Two identical gears follow each other in a walking toy's gearbox, so 200,000 are needed a year. Each is driven on a large wheel and drives on with a small one, slowing 3.1 times from pinion to wheel.

Heights run from the large wheel's outer face, in mm.

- Each runs free on a steel pin 2 across.
- The pinions that drive them: 10 teeth, module 0.5, shift +0.3, 10.3 away. The first is acetal and covers -3.3 to 2.5. The second is the first gear's own small wheel.
- The first gear drives the second's large wheel, which lies from 2.7 to 4.9.
- The second drives an acetal wheel of 36 teeth, shift -0.3, 11.55 away, from 3.2 to 5.4. That wheel takes up to 60 mN m.
- Neighbours on the pins leave -0.15 to 5.15 free.
- A spring 5.6 across turns 11.55 from the second gear's axis.
- Greased, and quiet.

One shape serves both places, so one mould makes all 200,000. A step of 3.1 from a 10-tooth pinion gives a 31-tooth wheel. The small wheel must also drive the second gear at the same centres, so it has 10 teeth with a shift of +0.3, and the large one -0.3.

At the slow end the load is 60/9 = 6.7 N. The small wheel ends at 5.0 mm, so it shares 1.8 mm of face with the 36-tooth wheel: about 25 MPa at the tooth root. PA6 carries that, absorbs shocks and runs quietly. The price of one shape is nylon on nylon between the two gears, which relies on grease.

The large wheel is 2.2 mm thick and 16.4 mm across, 0.6 mm clear of the spring. The bore is 2.12 mm.

Three pin gates fill the injection mould evenly, so the wheel stays round. They break off in wells 0.3 mm deep, where their stubs can't rub.

The part in CadQuery (millimetres):

```python
"""Compound gear."""

import math
import cadquery as cq


def polar(at, length, degrees):
    return at[0] + length * math.cos(math.radians(degrees)), at[1] + length * math.sin(math.radians(degrees))


MODULE = 0.5
SHIFT = 0.3
BACKLASH = 0.06
Z_PINION = 10
Z_WHEEL = 31
GEAR_BORE = 2.12
WHEEL_FACE, GEAR_HIGH = 2.2, 5
GATES = 3
GATE_WELL_D = 2.4
GATE_WELL = 0.3
WHEEL_GATE_R = 4.4


def tan(degrees):
    return math.tan(math.radians(degrees))


def toothed(teeth, shift, z0, z1):
    """A spur gear's blank with involute flanks, one tooth on +X."""
    pitch, origin = MODULE * teeth / 2, (0, 0)
    base, tip, root = pitch * math.cos(math.radians(20)), pitch + MODULE * (shift + (0.9 if teeth < 12 else 1.15)), pitch - MODULE * (1.25 - shift)
    involute = lambda r: math.tan(a := math.acos(min(base / r, 1))) - a
    half = lambda r: math.degrees((MODULE * (math.pi / 2 + 2 * shift * tan(20)) - BACKLASH) / (2 * pitch) + involute(pitch) - involute(r))
    radii = (root, (max(root, base) + tip) / 2, tip)
    outline = cq.Workplane("XY", origin=(0, 0, z0))
    for k in range(teeth):
        at = 360 * k / teeth
        up, down = ([polar(origin, r, at + way * half(r)) for r in radii] for way in (-1, 1))
        outline = outline.lineTo(*up[0]) if k else outline.moveTo(*up[0])
        outline = outline.threePointArc(up[1], up[2]).lineTo(*down[2]).threePointArc(down[1], down[0])
    return outline.close().extrude(z1 - z0)


def gate_wells(radius):
    well = cq.Solid.makeCone((GATE_WELL_D + GATE_WELL) / 2, GATE_WELL_D / 2, GATE_WELL)
    return cq.Workplane("XY").polarArray(radius, 0, 360, GATES).eachpoint(lambda loc: well.moved(loc))


gear = (
    toothed(Z_WHEEL, -SHIFT, 0, WHEEL_FACE)
    .union(toothed(Z_PINION, SHIFT, 1, GEAR_HIGH))
    .cut(gate_wells(WHEEL_GATE_R))
    .cut(cq.Workplane("XY").circle(GEAR_BORE / 2).extrude(10, both=True))
)

result = gear
```
